The output shaft of a small planetary reducer runs in two ball bearings, which slide into their housing and could creep out again. This part shuts them in. Positions run rearward from the step where the housing's bore widens from 28 to 40 mm.

- Bearing: outer ring 28 mm across, rear face at −0.1. Only this ring may be touched.
- Shaft behind the bearing: 17 mm, turning.
- Planet carrier on that shaft: a disc 31 mm across, turning, front face at 0.9.
- Fixed ring gear: 40 mm outside, 33.1 mm inside the teeth. It rests on this part and is clamped forward with about 5 kN.
- The gears give no end thrust; the bearings must only be kept from wandering.
- Runs in grease. Needed: 300 a year.

Only 0.9 mm lies between the step and the turning carrier, so the part must be thin and yet not bend when a bearing nudges it. A flat ring of hardened spring steel, 0.5 mm thick, leaves 0.4 mm of air; a 1 mm ring would rub.

The outside is 39.6 mm, to drop into the 40 mm bore. The ring gear clamps its rim against the step, so no screw or circlip is needed. At 5 kN over some 250 mm² the pressure is about 20 MPa.

The 25 mm bore reaches 1.5 mm over the bearing's outer ring on each side and stays 4 mm clear of the shaft. The bearings keep 0.1 mm of end play, so the clamp force doesn't reach them.

The ring is laser-cut from hardened strip and tumbled. It must go on the shaft before the bearings, since the carrier's disc is wider than its bore.

CAD program (build123d, mm):

```python
"""Bearing washer."""

from collections import namedtuple
from build123d import *

Bearing = namedtuple("Bearing", "bore d width")
CARRIER_BEARING = Bearing(15, 28, 7)  # 6902
RING_D = 40
BEARING_WASHER_T = 0.5
BEARING_WASHER = (RING_D - 0.4, CARRIER_BEARING.d - 3, BEARING_WASHER_T)


def flat_ring(outside, bore, thickness):
    with BuildPart() as ring:
        with BuildSketch():
            Circle(outside / 2)
            Circle(bore / 2, mode=Mode.SUBTRACT)
        extrude(amount=thickness)
    return ring.part


result = flat_ring(*BEARING_WASHER)
```
